- Shuts the wiring room of a robot's iron base from below, against dust and splashes (IP54). It comes off for service.
- Datum: centre of the opening; z = 0 is the plane of the base's feet, which stand on a flat table.
- Opening 290 x 176, corner radius 30. Round it lies a recess of 319 x 205, radius 44.5, with its ledge at z = 4.3.
- M4 threads in the ledge at (0, ±95), (±105, ±95) and (±152, ±45).
- A rubber gasket on the ledge is to be squeezed to 0.8 mm.
- Nothing may reach below z = 0. No load but the gasket's.
- 200 needed yearly.

The cover has 4.3 mm of depth, of which the gasket takes 0.8. A 3 mm sheet leaves 0.5 mm of air over the table, so the base rests on its feet alone.

Ordinary screw heads would strike the table, so the ten holes are countersunk for flush M4 heads. The cone is 2.25 mm deep, which 3 mm of steel holds with a rim to spare; a 2 mm sheet would not.

The outline is 318 x 204 mm with 44 mm corners, 0.5 mm clear of the recess all round. It covers the ledge by 14 mm. The part is flat and laser-cut from S235, then countersunk and zinc-plated against damp.

The model, in CadQuery:

```python
"""Bottom cover. Here the opening's centre lies at x = -52, y = 0, and z = 0 is the cover's underside, 0.5 above the plane of the feet."""

import cadquery as cq


def grid(xs, ys):
    return [(x, y) for x in xs for y in ys]


CLEARANCE = 4.5
SUNK_HEAD = 9  # ISO 10642: across

HATCH = (290, 176, 30)
HATCH_AT = (-52, 0)
HATCH_RIM = 14
HATCH_T = 3
HATCH_SCREWS = grid((-105, 0, 105), (-95, 95)) + grid((-152, 152), (-45, 45))

length, width, radius = HATCH

cover = (
    cq.Workplane("XY", origin=(*HATCH_AT, 0))
    .box(length + 2 * HATCH_RIM, width + 2 * HATCH_RIM, HATCH_T, centered=(True, True, False))
    .edges("|Z")
    .fillet(radius + HATCH_RIM)
)

# The holes of the countersunk screws, whose heads lie flush.
cover = (
    cover.faces("<Z")
    .workplane(origin=(*HATCH_AT, 0))
    .pushPoints(HATCH_SCREWS)
    .cskHole(CLEARANCE, SUNK_HEAD, 90)
)

result = cover
```
